- Folding arm of a small quadcopter, carrying a motor and a geared rotor.
- Datum: pivot axis x 0, rotor axis x 41, ground z 0.
- Pivot post: 5.5 at its top, 5.7 at its root; thrust face z 17.5, ceiling z 28.3.
- Detent: two opposite spring teeth, 0.5 wide at the tip with 45° flanks, press on the hub at z 24.1 to 27.9. It must hold open and after 120° of swing, to either hand.
- Motor: can 8.5 × 20, shaft up, axis x 31.55, top z 22.9; it sheds 0.8 W. Two 0.7 mm leads run back to the pivot.
- Rotor shaft: 1.5, in two bushes 3.0 × 2.1 with 4.0 flanges, seated at z 15 and 24.
- Pod foot and cap: 25 round, merged with a 14 round bulge at x 30.5, joined by 1.4 mm screws at 14.2 radius, at 0° and ±143°.
- Load: 10 N at the rotor, and falls of 1 m.
- 400,000 a year.

The arm is a cantilever that must also hold a gear mesh, so I want one stiff moulding from pivot to rotor. ABS with 1.1 mm walls suits it.

The beam is a channel, open below for the leads, 10 mm wide and 5.5 deep. Its section modulus is 15 mm³, so 10 N lifts the stress to 10 × 32 / 15 = 21 MPa at x 9, from where its full depth works alone. Two diagonal ribs resist twisting. Near the pivot the flanges are cut short to let the leads out, and a solid block 3.4 mm deep stands in for them. The block has 10 × 3.4² / 6 = 19 mm³ and sees 10 × 36.6 / 19 = 19 MPa beside the hub. It runs on to x 9, 3.8 mm past the flanges' cut ends, because their lower 2.1 mm carries next to nothing at first. If the block ended at x 5.5, the channel 3.4 mm deep that is left there would have 5.8 mm³ and see about 10 × 35.5 / 5.8 = 61 MPa, while ABS yields at about 40.

Six V notches round the hub, which take the teeth 0.35 mm deep, give the open and folded places to either hand. The motor's socket grips the can on four crush ribs with 0.09 mm of interference. The gaps between them end blind at the deck, so air cools only the 12 mm of can below the socket. The bushes press into both ends of one tube, which keeps them in line. Holes in the deck pass air, and small tongues locate cap and foot.

The model, in CadQuery:

```python
"""Rear arm."""

import math
import cadquery as cq

WALL, STOUT_WALL = 0.9, 1.1  # ABS: shells; arms
THIN_WALL = 0.72
TRAY_Z = 16.4  # underside of the shell that carries the pivot post
FLOOR = TRAY_Z + WALL
SMALL_CLEAR = 1.55
FOLD = 120
REAR = dict(length=41)
POST_D = 5.6
POST_PLAY = 0.2
POST_TOP = 28.1
HUB_D, KNUCKLE_D = 8.8, 12.6
TOOTH_TIP = 0.5
NOTCH_DEEP = 0.35
ARM_TOP, BEAM_Z, BEAM_W = 24, 18.5, 10
DECK_Z = ARM_TOP - STOUT_WALL
POD_SEAM, POD_R, BULGE_X, BULGE_R = 21, 12.5, -10.5, 7
POD_WALL = 0.95
LUG_R, LUG_ANGLE = 14.2, 143
LUGS = [(LUG_R * math.cos(math.radians(angle)), LUG_R * math.sin(math.radians(angle))) for angle in (0, LUG_ANGLE, -LUG_ANGLE)]
LUG_D = 3.8
LEAD_GAP_X = 5.2
LEAD_GAP_Z = 20.6
BLOCK_END = 9  # the block beside the hub overlaps the flanges until their full depth works
MODULE = 0.3
PINION_TEETH = 9
GEAR_TEETH = 54
MOTOR_X = -MODULE * (PINION_TEETH + GEAR_TEETH) / 2
MOTOR_D = 8.5
SOCKET_Z = 15
SHAFT_D = 1.5
BUSH_D = 3
BUSH_SEAT = 2.3
CRUSH = 0.09
BUSH_CRUSH = 0.04


def lean(height, draft):
    return abs(height) * math.tan(math.radians(draft))


def drawn(x, y, size_x, size_y, z0, z1, draft):
    """A rectangle that lies at z0, drawn up or down to z1 and leaning in by the draft."""
    solid = cq.Workplane("XY", origin=(x, y, z0)).rect(size_x, size_y).extrude(abs(z1 - z0), taper=draft).val()
    return solid if z1 > z0 else solid.mirror("XY", (0, 0, z0))


def rib(x0, x1, y0, y1, root, tip, draft=0.6):
    """A rib, pad or pocket: its sizes hold at the tip, and it grows toward the root."""
    grown = 2 * lean(tip - root, draft)
    return drawn((x0 + x1) / 2, (y0 + y1) / 2, abs(x1 - x0) + grown, abs(y1 - y0) + grown, root, tip, draft)


def cone(x, y, d0, z0, d1, z1):
    height = abs(z1 - z0)
    solid = cq.Solid.makeCylinder(d0 / 2, height) if d0 == d1 else cq.Solid.makeCone(d0 / 2, d1 / 2, height)
    return solid.moved(cq.Location(cq.Plane((x, y, z0), (0, 1, 0), (0, 0, z1 - z0))))


def peg(x, y, d, root, tip, draft=0.6):
    """A boss, pin or cored hole: d holds at the tip, and it grows toward the root."""
    return cone(x, y, d + 2 * lean(tip - root, draft), root, d, tip)


def mouth(x, y, d, z, way, size=0.3):
    """The lead-in of a hole that opens at z and runs that way."""
    return cone(x, y, d + 2 * size + 0.2, z - way * 0.1, d - 0.2, z + way * (size + 0.1))


def pod_room(x, z0, z1, inset=0.0, draft=0.0):
    return [peg(x, 0, 2 * (POD_R - inset), z0, z1, draft), peg(x + BULGE_X, 0, 2 * (BULGE_R - inset), z0, z1, draft)]


def lugs(x, z0, z1):
    """The three screw lugs round a pod."""
    lug = (
        cq.Workplane("XY", origin=(-LUG_D / 4, 0, z0))
        .rect(1.5 * LUG_D, LUG_D)
        .extrude(z1 - z0)
        .edges("|Z")
        .fillet(LUG_D / 2 - 0.05)
        .val()
    )
    return [lug.moved(cq.Location((x + u, v, 0), (0, 0, math.degrees(math.atan2(v, (u - BULGE_X / 2) / 2))))) for u, v in LUGS]


def beam(length, z0, z1, inset=0.0):
    return drawn((length + BULGE_X) / 2, 0, length + BULGE_X, BEAM_W - 2 * inset, z0, z1, 0.6)


def crush_ribs(x, radius, solid):
    """Four copies of a rib round the axis at x."""
    return (
        cq.Workplane("XY", origin=(x, 0, 0))
        .polarArray(radius, 45, 360, 4)
        .eachpoint(lambda loc: solid.moved(loc), True)
    )


length = REAR["length"]

motor, hub_z = length + MOTOR_X, FLOOR + 0.2

# Channel, knuckle and the ring of the pod. The channel's flanges run on at full depth into the motor's socket
arm = cq.Workplane(obj=beam(length, DECK_Z, ARM_TOP)).faces(">Z").edges("|X").fillet(0.6)
for solid in [*pod_room(length, POD_SEAM, ARM_TOP), *lugs(length, POD_SEAM, ARM_TOP), peg(0, 0, KNUCKLE_D, DECK_Z, ARM_TOP, 0)]:
    arm = arm.union(solid)
for room in pod_room(length, BEAM_Z - 1, DECK_Z, POD_WALL, 1):
    arm = arm.cut(room)
arm = (
    arm.union(beam(length, DECK_Z, BEAM_Z))
    .cut(beam(length, BEAM_Z - 0.1, DECK_Z, STOUT_WALL))
    .cut(rib(-1, LEAD_GAP_X, -BEAM_W, BEAM_W, BEAM_Z - 1, LEAD_GAP_Z))
)

# Diagonal ribs against twisting, in the channel above the leads
first, last = LEAD_GAP_X + 0.3, length + BULGE_X - BULGE_R + 0.6
bays = round((last - first) / BEAM_W)
bay, across = (last - first) / bays, BEAM_W - STOUT_WALL
brace = rib(-math.hypot(bay, across) / 2 + 0.3, math.hypot(bay, across) / 2 - 0.3, -STOUT_WALL / 2, STOUT_WALL / 2, DECK_Z + 0.3, LEAD_GAP_Z, 0)
for k in range(bays):
    arm = arm.union(brace.moved(cq.Location((first + (k + 0.5) * bay, 0, 0), (0, 0, (-1) ** k * math.degrees(math.atan2(across, bay))))))

# Solid block that stands in for the flanges where they are cut short
arm = arm.union(rib(0, BLOCK_END, -across / 2, across / 2, DECK_Z + 0.3, LEAD_GAP_Z, 0))

# Hub, with a pair of V notches for open and for folded either way, and a lead-in for the detent's teeth
arm = (
    arm.union(peg(0, 0, HUB_D, DECK_Z + 0.3, hub_z))
    .union(peg(0, 0, HUB_D, ARM_TOP, POST_TOP - 0.7))
    .union(cone(0, 0, HUB_D, POST_TOP - 0.7, HUB_D - 1.3, POST_TOP))
    .cut(peg(0, 0, POST_D + POST_PLAY - 0.1, hub_z - 0.1, POST_TOP + 0.1))
    .cut(mouth(0, 0, POST_D + POST_PLAY + 0.1, hub_z, 1, 0.2))
)
land = TOOTH_TIP / 2 - 0.1
grown = lean(POST_TOP - ARM_TOP, 0.6)
top_land = land + grown * (math.sqrt(2) - 1)  # the flanks stand at 45 degrees
top_wide = top_land + 1 + 2 * grown
notch = (
    cq.Workplane("XY", origin=(HUB_D / 2 - NOTCH_DEEP - 0.1, 0, ARM_TOP))
    .polyline([(0, -land), (1, -land - 1), (1, land + 1), (0, land)])
    .close()
    .workplane(offset=POST_TOP - ARM_TOP)
    .polyline([(-grown, -top_land), (1 + grown, -top_wide), (1 + grown, top_wide), (-grown, top_land)])
    .close()
    .loft()
)
notches = 2 * 360 // FOLD
for k in range(notches):
    arm = arm.cut(notch.rotate((0, 0, 0), (0, 0, 1), 90 + k * 360 / notches))

# Motor socket for an 8.5 x 20 can, with four straight crush ribs and clearance between them
arm = (
    arm.union(peg(motor, 0, MOTOR_D + 0.6 + 2 * WALL, DECK_Z + 0.3, SOCKET_Z))
    .union(rib(motor - 2, motor + 1, -BULGE_R + 0.5, BULGE_R - 0.5, DECK_Z + 0.3, POD_SEAM + 0.1, 1))
    .union(peg(length, 0, BUSH_D + 0.25 + 2 * WALL, DECK_Z + 0.3, SOCKET_Z))
    .union(rib(motor, length, -WALL / 2, WALL / 2, DECK_Z + 0.3, SOCKET_Z + 0.5))
    .cut(peg(motor, 0, MOTOR_D + 0.45, SOCKET_Z - 0.1, DECK_Z))
    .union(crush_ribs(motor, MOTOR_D / 2 + 0.15, rib(-0.35, 0.35, -0.5, 0.5, DECK_Z + 0.3, SOCKET_Z)))
    .cut(peg(motor, 0, MOTOR_D - CRUSH, SOCKET_Z - 0.1, DECK_Z, 0))
    .cut(mouth(motor, 0, MOTOR_D, SOCKET_Z, 1))
    .cut(peg(motor, 0, 5, DECK_Z - 1, ARM_TOP + 1, 0))
)

# A seat with four crush ribs for a bush in each end of the tube, and air holes in the deck
arm = arm.cut(peg(length, 0, SHAFT_D + 0.9, SOCKET_Z, ARM_TOP, 1))
for z, way in ((SOCKET_Z, 1), (ARM_TOP, -1)):
    arm = (
        arm.cut(peg(length, 0, BUSH_D + 0.25, z - way, z + way * BUSH_SEAT, 0))
        .union(crush_ribs(length, BUSH_D / 2, rib(-0.2, 0.3, -0.4, 0.4, z, z + way * BUSH_SEAT, 0)))
        .cut(peg(length, 0, BUSH_D - BUSH_CRUSH, z - way, z + way * BUSH_SEAT, 0))
        .cut(mouth(length, 0, BUSH_D, z, way, 0.15))
    )
arm = arm.cut(
    cq.Workplane("XY", origin=(length, 0, DECK_Z))
    .polarArray(7, -96, 192, 4)
    .circle(3.1)
    .extrude(STOUT_WALL)
)

# Tongues that locate the cap and the foot
for angle in (0, 64, -64):
    tongue = cq.Location((length, 0, 0), (0, 0, angle))
    arm = (
        arm.union(rib(POD_R - WALL - 1.1, POD_R - WALL - 0.1, -1.5, 1.5, ARM_TOP - 0.3, ARM_TOP + 0.8, 0).moved(tongue))
        .union(rib(POD_R - WALL - 1.1, POD_R - THIN_WALL - 0.15, -WALL / 2, WALL / 2, DECK_Z + 0.3, POD_SEAM - 0.9, 0).moved(tongue))
        .union(rib(POD_R - WALL - 1.1, POD_R - WALL / 2, -WALL / 2, WALL / 2, DECK_Z + 0.3, POD_SEAM, 0).moved(tongue))
    )
for u, v in LUGS:
    arm = arm.cut(peg(length + u, v, SMALL_CLEAR, POD_SEAM - 1, ARM_TOP + 1, 0))

result = arm
```
